Design the fork that holds one travel wheel under a cleaning robot. One design must serve all six wheels, 1200 forks a year. Datum: the wheel's centre, with y along the axle, x outward from the beam and z up.

- Wheel: 120 diameter, 80 wide.
- A carriage plate lies on top at z = 81. Four M5 screws come down through it at x = -30 and 15, y = ±25.
- Bearing units KFL004 sit on the outer faces at y = ±56, on M8 studs 71 apart, level with the axle.
- At the beam's ends one unit is missing. There a bearing housing of 47.97 diameter may pass through the fork.
- At the upper end, two M6 bolts at x = ±21, z = 46 tie one side to an end plate. In normal work they pull it outward with 500 N together.
- Wheel load 200 N upward.
- Room outward: x = 51. Dust and rain.

A U of 5 mm aluminium 5052, laser-cut and bent, goes over the wheel with 11 mm free on each side and 16 above. The bearing units align themselves, so bent cheeks are true enough.

The tie bolts load it hardest. Their 500 N act about 32 mm below the middle of the top: 16 N m on the 80 mm left beside two screw holes, or 48 MPa. Five millimetres also gives six turns of M5 thread in the top, so no nuts are needed over the wheel.

Both cheeks are alike, and the fork turned half round serves the beam's other side. Each cheek has a 50 mm hole, which clears the housing by 1 mm all round, and two 8 mm holes for clinch studs. Its lower edge follows the bearing flange at a radius of 33. Slanted slots, 26 x 8, take the M6 ties and forgive errors of position. The fork is tumbled, then powder coated with its threads masked.

CAD program (CadQuery, mm):

```python
"""Hanger."""

import math
import cadquery as cq

PROFILE = 20
RAIL_Z = 165
RAIL_BOTTOM = RAIL_Z - PROFILE
HANGER_W = 112
WHEEL_D = 120
WHEEL_Z = WHEEL_D / 2
CARRIAGE_T = 4
CARRIAGE_Z = RAIL_BOTTOM - CARRIAGE_T  # its underside
HANGER_T, HANGER_R, HANGER_L, NOSE_R, CHEEK_HOLE_D = 5, 6.5, 90, 33, 50
HANGER_SLOT, HANGER_SLOT_AT, HANGER_SLOT_TILT = (26, 8), (21, 46), 40
HANGER_SCREWS = [(x, y) for x in (-30, 15) for y in (-25, 25)]  # outward from the axle
OVAL_BOLTS = 71
OVAL_EAR_R = 9.5


def toward(point, length, angle):
    return point[0] + length * math.cos(math.radians(angle)), point[1] + length * math.sin(math.radians(angle))


HANGER_H = CARRIAGE_Z - WHEEL_Z


def bent_block(width, top, radius):
    """A block from below the nose up to top, its two long upper edges rounded."""
    bottom = -NOSE_R - 1
    return (
        cq.Workplane("XY", origin=(0, 0, bottom))
        .box(HANGER_L, width, top - bottom, centered=(True, True, False))
        .edges("|X and >Z")
        .fillet(radius)
    )


def cheek():
    """The side view: square at the top, an oval flange with an ear round each bolt below."""
    slope = math.degrees(math.acos((NOSE_R - OVAL_EAR_R) / (OVAL_BOLTS / 2)))
    bolt = (OVAL_BOLTS / 2, 0)
    ear_mid = toward(bolt, OVAL_EAR_R, -slope / 2)
    ear_end = toward(bolt, OVAL_EAR_R, -slope)
    nose_end = toward((0, 0), NOSE_R, -slope)
    profile = (
        cq.Workplane("XZ")
        .moveTo(-HANGER_L / 2, HANGER_H)
        .lineTo(HANGER_L / 2, HANGER_H)
        .lineTo(HANGER_L / 2, 0)
        .threePointArc(ear_mid, ear_end)
        .lineTo(*nose_end)
        .threePointArc((0, -NOSE_R), (-nose_end[0], nose_end[1]))
        .lineTo(-ear_end[0], ear_end[1])
        .threePointArc((-ear_mid[0], ear_mid[1]), (-HANGER_L / 2, 0))
        .close()
        .pushPoints([(0, 0)])
        .circle(CHEEK_HOLE_D / 2)
    )
    for side in (-1, 1):
        profile = profile.pushPoints([(side * HANGER_SLOT_AT[0], HANGER_SLOT_AT[1])]).slot2D(
            *HANGER_SLOT, angle=side * HANGER_SLOT_TILT
        )
    profile = profile.pushPoints([(-OVAL_BOLTS / 2, 0), (OVAL_BOLTS / 2, 0)]).circle(8 / 2)  # for clinch studs
    return profile.extrude(HANGER_W, both=True)


def make_hanger():
    """A fork over one wheel, about its axle; +x is outward."""
    return (
        bent_block(HANGER_W, HANGER_H, HANGER_R + HANGER_T)
        .cut(bent_block(HANGER_W - 2 * HANGER_T, HANGER_H - HANGER_T, HANGER_R))
        .intersect(cheek())
        .faces(">Z")
        .workplane(origin=(0, 0, HANGER_H))
        .pushPoints(HANGER_SCREWS)
        .hole(5, HANGER_T)
    )


result = make_hanger()
```
